A needle valve's stem has to throttle and shut a 3.5 mm orifice by hand, over at least three turns, in a 304 housing under vacuum. Heights are from the flow axis, with the valve shut. The orifice's edge is at -1.3 mm, below a 60 degree seat that widens to 5.05 mm at the floor of a 7 mm chamber, and the bore under it is clear to -6.4 mm. The housing has a full M8 x 1 thread from 4.9 to 15.5 mm. A washer with a 6.05 mm bore lies at 15.5 mm and must stop the opening after 4 mm; the space below it may not trap gas. PTFE packing grips the shank from 16.5 to 19.5 mm. At 43 mm lies the axis of a handle, a 12 mm round bar across the stem, with a 6 mm hole that ends at 45.7 mm and an M5 set screw from the side. Torque reaches 1.5 N m and thrust 1.5 kN. Yearly need: 2,000.

Throttling and shutting get separate cones. A 30 degree needle, 3.5 mm long, opens about 2.9 mm² in the first turn; above it a 59 degree cone meets the 60 degree seat at the orifice's edge.

The material is 316, turned, with 10 µm of hard chrome against galling in the 304 thread. Thread and cones are cut in one chucking on the finished shank, so the cone runs true.

The M8 x 1 thread ends at 11.5 mm, and its shoulder meets the washer after exactly 4 mm, or four turns. A flat along the thread lies 3.2 mm from the axis: below the thread's root, so gas can escape, but outside the 5.95 mm shank, which stays round for the packing.

At the top, a flat 0.8 mm deep takes the set screw. It stays hidden inside the handle and ends in a 30 degree ramp, over which the packing slides uncut. The ramp runs through the full 0.8 mm, from 38.0 to 39.4 mm: one that covered only the outer 0.4 mm would end in a step, with two square corners at the shank's full radius that can cut the packing. The set screw reaches down to 40.5 mm, so it stays clear of the ramp.

CAD program (build123d, mm):

```python
"""Stem."""

from math import radians, tan
from build123d import *

EDGE = 0.2  # broken edges
CHAMFER = 0.4
LEAD_IN = 0.7  # chamfer where a thread starts
POINT = 140
STEP_Z = 15.5
STEM_THREAD, STEM_PITCH = 8, 1  # M8 x 1, with a film of PFPE vacuum grease
CHAMBER_Z = 0.4
TAP_Z, TAP_LEAD = CHAMBER_Z + 1.5 * STEM_PITCH, 3 * STEM_PITCH  # the tap's tip, and the part-cut turns above it
ORIFICE, SEAT_Z, SEAT_ANGLE = 3.5, -1.3, 60  # the seat widens to 5 at the chamber's floor
SHANK_HOLE, PLAY = 6, 0.05
SHANK_D = SHANK_HOLE - PLAY
STROKE = 4
SEAT_WEAR = 0.4  # full thread left under the stem's first crest
THREAD_FROM, THREAD_TO = TAP_Z + TAP_LEAD + SEAT_WEAR - LEAD_IN, STEP_Z - STROKE
VENT_X = 3.2  # a flat along the thread, below its root, vents the room under the washer
NOSE_D, NEEDLE_D, NEEDLE_L, NEEDLE_ANGLE = 5.5, 3.4, 3.5, 30
CONE_ANGLE = SEAT_ANGLE - 1  # the chromed cone seals at the orifice's edge and beds into the seat from there
FLAT_DEPTH, FLAT_L, FLAT_RAMP = 0.8, 7.7, 30  # the length includes the ramp, which runs the full depth so that the packing slides on uncut
CENTRE_D, CENTRE_ANGLE = 2, 60  # centre hole in the top end
HANDLE_Z = 43
SOCKET_TOP = 2.7


def rise(run, angle):
    return run * tan(radians(angle))


def point(d, angle=POINT):
    """Height of a cone of that diameter and included angle."""
    return rise(d / 2, 90 - angle / 2)


NOSE_Z = SEAT_Z + point(NOSE_D - ORIFICE, CONE_ANGLE)
NEEDLE_Z = SEAT_Z - point(ORIFICE - NEEDLE_D, CONE_ANGLE)
TIP_Z, TIP_R = NEEDLE_Z - NEEDLE_L, NEEDLE_D / 2 - rise(NEEDLE_L, NEEDLE_ANGLE / 2)
STEM_TOP = HANDLE_Z + SOCKET_TOP
FLAT_X = SHANK_D / 2 - FLAT_DEPTH
STEM_LOWER = [(TIP_R, TIP_Z), (NEEDLE_D / 2, NEEDLE_Z), (NOSE_D / 2, NOSE_Z), (NOSE_D / 2, THREAD_FROM),
              (STEM_THREAD / 2 - LEAD_IN, THREAD_FROM), (STEM_THREAD / 2, THREAD_FROM + LEAD_IN)]
STEM_UPPER = [(STEM_THREAD / 2, THREAD_TO - EDGE), (STEM_THREAD / 2 - EDGE, THREAD_TO), (SHANK_D / 2, THREAD_TO),
              (SHANK_D / 2, STEM_TOP - LEAD_IN), (SHANK_D / 2 - CHAMFER, STEM_TOP)]


def half_section(points, plane=Plane.XZ):
    with BuildSketch(plane) as section:
        with BuildLine():
            Polyline(*points, close=True)
        make_face()
    return section.sketch


with BuildPart() as stem:
    revolve(half_section([(0, TIP_Z), *STEM_LOWER, *STEM_UPPER, (CENTRE_D / 2, STEM_TOP),
                          (0, STEM_TOP - point(CENTRE_D, CENTRE_ANGLE))]), Axis.Z)
    # Flat for the set screw
    foot = STEM_TOP - FLAT_L
    extrude(half_section([
        (-FLAT_X, STEM_TOP), (-FLAT_X, foot + rise(FLAT_DEPTH, 90 - FLAT_RAMP)),
        (-rise(LEAD_IN, FLAT_RAMP) - SHANK_D / 2, foot - LEAD_IN), (-SHANK_D, STEM_TOP)]),
        amount=SHANK_D, both=True, mode=Mode.SUBTRACT)
    with Locations((-VENT_X, 0, THREAD_FROM)):  # vent flat
        Box(STEM_THREAD, STEM_THREAD, THREAD_TO - THREAD_FROM, align=(Align.MAX, Align.CENTER, Align.MIN), mode=Mode.SUBTRACT)

result = stem.part
```
